- Ties one edge of a wheelchair's cloth seat sling to its rail.
- Datum: the row of screws along the rail. Measured from the seat's front reference, the 4.2 mm screws stand at 20, 130, 250 and 355 mm.
- An aluminium strip, 10 x 3 mm, lies along that row above the sling and has the same holes.
- The sling is 1.5 mm coated cloth and runs inward from the row.
- A foam cushion lies on top, so nothing hard or sharp may stand up.
- Pull: about 1 kN inward along the whole edge, for a 100 kg rider with the sling sagging 50 mm.
- Two edges a chair, one chair a year.

If the sling hung on its screw holes, each of the four would take 250 N, or 250 / (4.2 x 1.5) = 40 MPa on the cloth's edge. The pull has to be spread along the row instead.

The hem is a pocket of the same 1.5 mm coated cloth, folded once round the strip's outer edge. The strip takes the pull over nearly all of the pocket's 359 mm, which is under 3 N per mm, and passes it to the screws metal to metal.

Both legs run 32 mm inward from the strip's outer edge. The strip covers 10 mm of that, and 22 mm remains for stitching the legs together and to the sling. The pocket reaches 12 mm past the end screws. Folded, it is 6 mm thick and soft outside. Four 4.5 mm holes pass both layers. The cloth is cut flat and needs no tool but a pattern.

The part in FreeCAD (millimetres):

```python
"""Seat hem."""

import FreeCAD as App
import Part
from FreeCAD import Vector

SHEET = 3
CLEAR = {3: 3.4, 4: 4.5, 5: 5.5, 6: 6.6, 8: 9, 12: 12.5}
SEAT_SCREWS = (20, 130, 250, 355)
CLOTH = 1.5
STRIP_W = 10
HEM = 32
HEM_T = 2 * CLOTH + SHEET


def holes(spots, d, start, end):
    return [Part.makeCylinder(d / 2, end - start, Vector(x, y, start)) for x, y in spots]


def hem(x, screws):
    """Cloth on z = 0 turns up round a strip at x and runs back over it; its legs are stitched together, and the pull bears on the strip's edge."""
    side, low, high = (1 if x >= 0 else -1), screws[0] - 12, screws[-1] + 12
    edge = x + side * STRIP_W / 2
    free = edge - side * HEM

    def at(px, pz):
        return Vector(px, low, pz)

    outer = Part.Arc(at(edge, 0), at(edge + side * HEM_T / 2, HEM_T / 2), at(edge, HEM_T))
    inner = Part.Arc(at(edge, CLOTH + SHEET), at(edge + side * SHEET / 2, HEM_T / 2), at(edge, CLOTH))
    profile = Part.Wire([
        Part.makeLine(at(free, 0), at(edge, 0)),
        outer.toShape(),
        Part.makeLine(at(edge, HEM_T), at(free, HEM_T)),
        Part.makeLine(at(free, HEM_T), at(free, CLOTH + SHEET)),
        Part.makeLine(at(free, CLOTH + SHEET), at(edge, CLOTH + SHEET)),
        inner.toShape(),
        Part.makeLine(at(edge, CLOTH), at(free, CLOTH)),
        Part.makeLine(at(free, CLOTH), at(free, 0)),
    ])
    cloth = Part.Face(profile).extrude(Vector(0, high - low, 0))
    return cloth.cut(holes([(x, s) for s in screws], CLEAR[4], -1, HEM_T + 1))


pocket = hem(0, SEAT_SCREWS)

result = pocket
Part.show(result)
```
